A drone's motor stands on a printed nylon deck 3 mm thick, and four M3 screws on a 32 mm circle pull it down from below. They tighten on a flat metal ring, 40 mm outside and 22 inside, through four metal spacers 6 mm across and 5 mm long that reach up through the deck to the motor. That leaves 2 mm between ring and deck, give or take 0.25 mm for the print. We need a part for this gap that keeps the motor seated with at least 200 N, against a thrust of 50 N that pulls it upward. It lives with constant vibration; 180 are needed a year.

The metal spacers fix the gap, so the part has to be springy enough to press on the deck at any print thickness. I choose EPDM of 60 Shore A, 2.5 mm thick. It is squeezed by 0.5 mm nominally, and still by 0.25 mm when the deck is thin. That needs sheet of full thickness: ordinary sheet may be 0.2 mm thin, which would leave 0.05 mm and, by the sum below, only some 60 N. So the sheet is measured first, and pads are cut only from sheet of 2.5 to 2.7 mm.

The outline follows the metal ring, 40 by 22 mm, to use all of its area. Less the four holes, 763 mm² remain. With a modulus of about 3.6 MPa, the least squeeze gives 0.1 x 3.6 x 763 = 275 N, above the 200 N asked for. That is for a fresh pad whose faces slide freely. Rubber may lose half of its force over the years, but these faces are dry and grip ring and deck, which makes so flat a pad at least twice as stiff: 275 x 2 / 2 = 275 N remain.

The holes are 6 mm, the same as the spacers, so the rubber keeps them in place while everything is fitted from below. They leave 1 mm of rubber at the outer edge. The part is flat with plain holes, so a laser cuts it from sheet and no mould is needed.

CAD program (CadQuery, mm):

```python
"""Motor pad."""

import math
import cadquery as cq

MOTOR_PLATE = (40, 22)
DECK_SPACER = 6
MOTOR_PAD_T = 2.5
MOTOR_PCD = 32


def polar(radius, angle):
    return radius * math.cos(math.radians(angle)), radius * math.sin(math.radians(angle))


MOTOR_SCREWS = [polar(MOTOR_PCD / 2, 45 + 90 * k) for k in range(4)]
thickness = MOTOR_PAD_T
screw_hole = DECK_SPACER

ring = (
    cq.Workplane("XY")
    .circle(MOTOR_PLATE[0] / 2)
    .circle(MOTOR_PLATE[1] / 2)
    .pushPoints(MOTOR_SCREWS)
    .circle(screw_hole / 2)
    .extrude(thickness)
)

result = ring
```
